- A servo rides in a robot's head and tilts it by pushing against a fixed pin in the neck. This part passes the torque from the servo's clutch to that pin.
- Datum: the tilt axis, which is also the servo's.
- Clutch: grips the part between two friction washers, 32 outside, on a 20 mm sleeve. The gap between the washers is 4.76, and both faces must be flat.
- Pin: parallel to the axis, 40 from it, in a polyurethane sleeve of 14 diameter.
- Small errors between servo and pivot must not load the servo's bearing.
- Torque: up to 1.6 N m either way, then the clutch slips.
- Indoors; 20 a year.

If the lever held the pin all round, any misalignment would push on the servo's shaft. A fork open at the end lets the pin move in and out, so the shaft bears only the sideways force that makes the torque, 1.6/0.04 = 40 N.

The lever is one flat piece of 4.76 mm S235, the thickness that the clutch asks for, laser-cut and tumbled so that no burr cuts the linings. A 32 mm disc gives the washers their full face, and its 20.1 bore turns on the sleeve. A laser can miss by a tenth or two, which could jam it there, so the bore is cut half a millimetre small and reamed to size.

The arm is 24 wide and ends 46 from the axis. Its slot is 14 wide, the soft sleeve's own size, so that the head doesn't rattle. Slot and sleeve can each be a tenth or two off, so pick a sleeve that needs a light push to enter. The slot's floor stays 2 mm clear of the sleeve. Each prong is 5 wide: even with 9 mm of lever, 40 N bends it to only about 18 MPa.

The model, in CadQuery:

```python
"""Tilt lever. The driven plate of the tilt clutch; its open fork pushes the neck's pin only sideways."""

import cadquery as cq

HEAVY = 4.76
SLIP_WASHER = (32, 20.2, 2)
SLIP_HUB_D = 20
SLIP_BORE = SLIP_HUB_D + 0.1
TILT_PIN_R = 40
TILT_BUFFER = (14, 8, 8)
LEVER_W = 24
LEVER_L = TILT_PIN_R + 6

arm = (
    cq.Workplane("XY")
    .box(LEVER_L, LEVER_W, HEAVY, centered=(False, True, False))
    .edges("|Z")
    .fillet(2)
)

lever = (
    cq.Workplane("XY")
    .circle(SLIP_WASHER[0] / 2)
    .extrude(HEAVY)
    .union(arm)
    .pushPoints([(LEVER_L, 0)])
    .slot2D(2 * (LEVER_L - TILT_PIN_R + 2) + TILT_BUFFER[0], TILT_BUFFER[0])
    .cutBlind(HEAVY)
    .pushPoints([(0, 0)])
    .circle(SLIP_BORE / 2)
    .cutBlind(HEAVY)
)

result = lever
```
